- This part ties the front of a mobile robot's sheet-steel shell to its floor plate.
- Datum: the top of the floor plate, and the inner face of the shell's front wall, which stands upright on the plate's front edge.
- Shell: 1.5 mm steel, lifted off for service. Two M5 screws come through it from the front, 70 mm either side of the middle and 43 mm up.
- Floor plate: 4 mm mild steel, part of a welded and painted frame.
- Only the front of the screws can be reached.
- A battery stands 26 mm behind the shell's wall.
- Load: if the robot drives against a wall, its wheels push with up to 180 N, at worst all of it at the height of the screws.
- Indoors, with occasional damp. 300 a year.

The shell must come off from outside, so the threads have to stay on the frame. An angle of 2 mm DC01 steel does this: one laser-cut blank and one bend, welded on the floor plate. Self-clinching M5 nuts go into 6.4 mm holes from behind, so nobody has to hold them.

The upright leg is 58 high, which leaves 15 mm above the screws' centres. The foot is 24 deep and ends just ahead of the battery. At 180 wide, the angle runs 20 mm past each screw.

The width also gives the strength. A push of 180 N acts 41 mm above the foot, which makes 7.4 N m. The section there has 180 × 2² / 6 = 120 mm³, so the stress is about 62 MPa, well under the yield of this steel. No gusset is needed.

The part in build123d (millimetres):

```python
"""Front bracket."""

from build123d import *

UP = (0, 0, 1)
AFT = (1, 0, 0)
THICK = 2
CLINCH = {3: (4.2, 6.3, 1.5), 4: (5.4, 7.9, 2), 5: (6.4, 8.7, 2), 6: (8.7, 11, 4)}  # self-clinching nuts: hole, body, height
FLOOR_Z, FLOOR_T = 116, 4
FLOOR_TOP = FLOOR_Z + FLOOR_T
NOSE_SCREW_Y, NOSE_SCREW_Z = 70, 163
BRACKET_W, BRACKET_H, BRACKET_FOOT = 180, 58, 24


def facing(way, points):
    """Places whose z axis points that way."""
    return [Plane(point, z_dir=way).location for point in points]


def pierce(d, points, way=UP, reach=5):
    """Holes through the wall on which the points lie."""
    with Locations(*facing(way, points)):
        Cylinder(d / 2, 2 * reach, mode=Mode.SUBTRACT)


def strip(points, t, radii=None):
    """Section of a bent strip: the points run along one face, the metal lies to their left. radii: inside radii that differ from t."""
    face = [Vector(p) for p in points]
    ways = [(b - a).normalized() for a, b in zip(face, face[1:])]
    lefts = [Vector(-w.Y, w.X) for w in ways]
    back = [p + (m + n) * (t / (1 + m.dot(n))) for p, m, n in zip(face, lefts[:1] + lefts, lefts + lefts[-1:])]
    with BuildSketch() as section:
        Polygon(*face, *back[::-1], align=None)
        for k in range(1, len(face) - 1):
            radius = (radii or {}).get(k, t)
            inner, outer = (back[k], face[k]) if ways[k - 1].cross(ways[k]).Z > 0 else (face[k], back[k])
            fillet(section.vertices().sort_by_distance(outer)[0], radius + t)
            fillet(section.vertices().sort_by_distance(inner)[0], radius)
    return section.sketch


with BuildPart() as bracket:
    extrude(Plane.XZ * strip([(0, BRACKET_H), (0, 0), (BRACKET_FOOT, 0)], THICK), BRACKET_W / 2, both=True)
    pierce(CLINCH[5][0], [(0, side * NOSE_SCREW_Y, NOSE_SCREW_Z - FLOOR_TOP) for side in (-1, 1)], AFT)

result = bracket.part
```
